- Carries a boat's propeller shaft through the hull and holds the grease that keeps the sea out.
- Datum: the tube's after end; distances run forward.
- The shaft is 8 mm across and turns at 2,400 rpm.
- A plastic bush is pressed into the after end: 20 mm long, 12.09 mm outside, with a 15 mm flange that rests on the tube's end.
- At the forward end, a seal housing with a 16.1 mm socket, 18 mm deep, goes over the tube; the socket's floor is at 414 mm.
- Between them the tube is bonded into two hull fittings with 16.4 mm holes.
- The after end stands in salt water all the time.
- 20 a year.

The sockets call for 16 mm outside, and the seal housing's floor sets the length at 414 mm. Stock tube of 316 stainless steel comes in that size and stands sea water without a coating that glue could lift off.

I take a 2.5 mm wall. Its 11 mm bore leaves 1.5 mm round the shaft, which is enough for a sleeve of grease along the whole length without touching.

The after end needs the most accuracy. It is drilled and reamed to 12 mm, 22 mm deep, so the 12.09 mm bush is a press fit and has 2 mm to spare at its inner end. The wall there is still 2 mm, and the bush's flange lies fully on it.

Sawing to length, reaming one end and, if need be, easing the other is all the machining. In the hull fittings the outside stays as drawn, since epoxy fills the play. The forward 18 mm must enter the 16.1 mm socket, and drawn tube can be 0.1 mm or more over size, so it is measured there and polished down to 16.0 mm if it is thicker.

The model, in OpenSCAD:

```openscad
// Stern tube.

$fn = 96;

tube_d = 16;
tube_wall = 2.5;
tube_bore = 12;
tube_seat = 22;
tube_aft = 6;
tube_fore = 420;
eps = 0.01;

module tube(d, bore, length) {
    linear_extrude(height = length)
        difference() {
            circle(d = d);
            circle(d = bore);
        }
}

difference() {
    tube(tube_d, tube_d - 2 * tube_wall, tube_fore - tube_aft);
    translate([0, 0, -eps])
        cylinder(d = tube_bore, h = tube_seat + eps);  // reamed for the bush
}
```
